Design the inner race of the lower ball bearing in a winch handle's grip. Take the top face of the arm's boss as zero.
- It rests on that face and slides on a 14 mm spindle.
- Thirteen 5 mm acetal balls run round it without a cage, centres at +4.1 on a 22.2 mm circle. The matching outer race allows a quarter of the 0.3 mm side play on each side of a ball; this part should do the same.
- The outer race turns around it: 26.85 mm bore from +1.5 to the balls, 19.2 mm bore above +6.4. Keep at least 0.5 mm away.
- Load: 103 N sideways in use, 259 N at proof, and the weight of a hand leaning down.
- Pushed into the balls from the open side, it must keep them in when the grip is off the spindle.
- Salt water, no grease. 20,000 a year.

Acetal needs no grease and does not corrode, and a moulded race costs little at this volume. The shape is a sleeve on a flange, with the groove in the corner between them, so it takes both side load and thrust.

The groove's radius is 2.575 mm, 3% over the ball's. That gives the play asked for and still spreads the load. It runs on past the balls' middle into a lip 0.25 mm high. The lip snaps past the balls and then holds them. It is only 2.9% of the sleeve's radius at the groove, so the part can be stripped off the mould without a split, and no seam crosses the track.

The bore is 14.15 mm, loose on the spindle, so thrust goes into the boss and never onto the lip. The flange is 25.2 mm across and the sleeve 17.55 mm, which leaves 0.8 mm to the outer race at both places.

The model, in CadQuery:

```python
"""Race washer, flange down. The balls' centres lie at z = 0, so the boss's top face is at z = -4.1."""

import math

import cadquery as cq

SPINDLE_D = 14
CHAMFER = 0.5
BALL_D = 5
LOWER_RING = 11.1
SIDE_PLAY = 0.3
LIP = 0.25  # on a groove's open side: it strips off the mould, and snaps past the balls to keep them in
SLEEVE_PLAY = 0.15  # the washers slide on the spindle, so that no thrust comes on a lip
RACE_BACK, RACE_REACH, SLEEVE_L = 4.1, 1.5, 2.5  # from the balls' centres
GROOVE_R = BALL_D / 2 + SIDE_PLAY / 4
LAND = GROOVE_R - LIP
ring = LOWER_RING
shaft = SPINDLE_D

bore, lip, rim = (shaft + SLEEVE_PLAY) / 2, ring - LAND, ring + RACE_REACH
groove_edge = math.sqrt(GROOVE_R**2 - LAND**2)  # from the balls' centres to where the groove meets the land and the lip
groove_mid = GROOVE_R * math.sqrt(0.5)

result = (
    cq.Workplane("XZ")
    .moveTo(bore, -RACE_BACK)
    .lineTo(rim, -RACE_BACK)
    .lineTo(rim, -LAND)
    .lineTo(ring + groove_edge, -LAND)
    .threePointArc((ring - groove_mid, -groove_mid), (lip, groove_edge))
    .lineTo(lip, SLEEVE_L - 2 * CHAMFER)
    .lineTo(lip - CHAMFER, SLEEVE_L)
    .lineTo(bore, SLEEVE_L)
    .close()
    .revolve(360, (0, 0, 0), (0, 1, 0))
)
```
